Ward staff refill a 5-litre disinfectant tank several times a day, wearing gloves. Its cap must seal when the tank is carried, yet let air in as liquid is pumped out.

- Neck: male thread M42 × 3, 13 mm long from its end face, which is a flat ring 38.4 outside and 33 inside. Below the thread the neck is 38 across for 5 mm.
- A flat rubber gasket, 41.6 across and 2 thick, must stay in the cap when it is off. It is squeezed to 1.6.
- A vent membrane, 12 across and 0.3 thick, with a polypropylene backing, is welded inside over the air way.
- Air flow: 0.05 litres a minute.
- Room: the neck stands in a round well, 62 across, whose floor is 18 mm below the neck's end.
- Oxidising liquid and its vapour.
- 240 a year.

The membrane's backing is polypropylene, and it welds only to its own kind, so the cap is PP, which also stands the liquid. A thread inside a mould needs an unscrewing core; at 240 a year I bore and thread the cap from bar.

It is 56 mm across, the largest that leaves 3 mm all round in the well, for a good grip. For wet gloves the diameter alone is too little: the gasket takes about 300 N to squeeze, which is some 3 N m at a friction of 0.25, and on a plain skirt a wet glove with the same friction must then grip with over 200 N, about twice what is comfortable. So the skirt has twelve upright grooves, 6 mm wide and 1.5 mm deep, which an 8 mm end mill cuts from end to end; at least 5 mm of wall is left behind them. The lands between them are under 9 mm wide, so each finger finds a groove. At about 100 N of grip, friction gives 1.4 N m, and the other 1.6 N m puts 57 N on the grooves' flanks, some 14 N each for the thumb and three fingers. The flanks meet the rim at 55°, so 6 N of a finger's grip keeps it in. Height is 22 mm: an 18 mm skirt and a 4 mm roof. With the gasket squeezed, the skirt ends 1.6 mm above the well's floor, so the gasket seats first.

The thread is 13 mm long. Above it the bore opens to 43 mm, and the 41.6 mm gasket lies there, held in by the thread's smaller bore.

The air way is a 1 mm hole through the roof. At 0.05 l/min the air moves at about 1 m/s, so the hole's own suction is negligible. The membrane's depends on its free area: on a flat roof, only the 0.8 mm² over the hole would be sure to breathe. A common vent membrane passes about 10 ml/min per mm² at 70 mbar, so 50 ml/min could take some 450 mbar, which would starve the pump. So the roof has a recess behind the membrane, 8 mm across and 0.5 mm deep: 50 mm² breathe, at about 7 mbar, and a rim 2 mm wide is left to weld. The top edge is rounded by 5 mm.

The model, in FreeCAD:

```python
"""Filler cap, open end down. z = 0 is the skirt's end, 16.4 below the neck's end when the gasket is squeezed."""

import math

import FreeCAD as App
import Part
from FreeCAD import Vector

FILLER_D = 42
CAP_D = 56
CAP_H = 22
FILLER_THREAD = 13
CAP_ROOF = 4
VENT_D = 1
VENT_RECESS = (8, 0.5)  # width and depth, behind the membrane
GRIPS, GRIP_CUTTER, GRIP_DEPTH = 12, 8, 1.5  # the cutter leaves grooves 6 wide
CHAMFER = 0.5
ROUND = 5


r, h = CAP_D / 2, CAP_H
wide, deep = VENT_RECESS

# Half of the section, from corners (radius, height)
corners = [
    (r - ROUND, h),
    (VENT_D / 2, h),
    (VENT_D / 2, h - CAP_ROOF + deep),
    (wide / 2, h - CAP_ROOF + deep),
    (wide / 2, h - CAP_ROOF),
    (FILLER_D / 2 + 0.5, h - CAP_ROOF),
    (FILLER_D / 2 + 0.5, FILLER_THREAD),
    (FILLER_D / 2, FILLER_THREAD),
    (FILLER_D / 2, CHAMFER),
    (FILLER_D / 2 + CHAMFER, 0),
    (r - CHAMFER, 0),
    (r, CHAMFER),
    (r, h - ROUND),
]
points = [Vector(x, 0, z) for x, z in corners]
middle = Vector(r - ROUND + ROUND * math.sqrt(0.5), 0, h - ROUND + ROUND * math.sqrt(0.5))
arc = Part.Arc(points[-1], middle, points[0]).toShape()
section = Part.Face(Part.Wire([*Part.makePolygon(points).Edges, arc]))
cap = section.revolve(Vector(0, 0, 0), Vector(0, 0, 1), 360)

# grooves for wet gloves
cutter = Part.makeCylinder(GRIP_CUTTER / 2, 2 * h, Vector(r - GRIP_DEPTH + GRIP_CUTTER / 2, 0, -h / 2))
cap = cap.cut([cutter.rotated(Vector(0, 0, 0), Vector(0, 0, 1), k * 360 / GRIPS) for k in range(GRIPS)])

result = cap
Part.show(result)
```
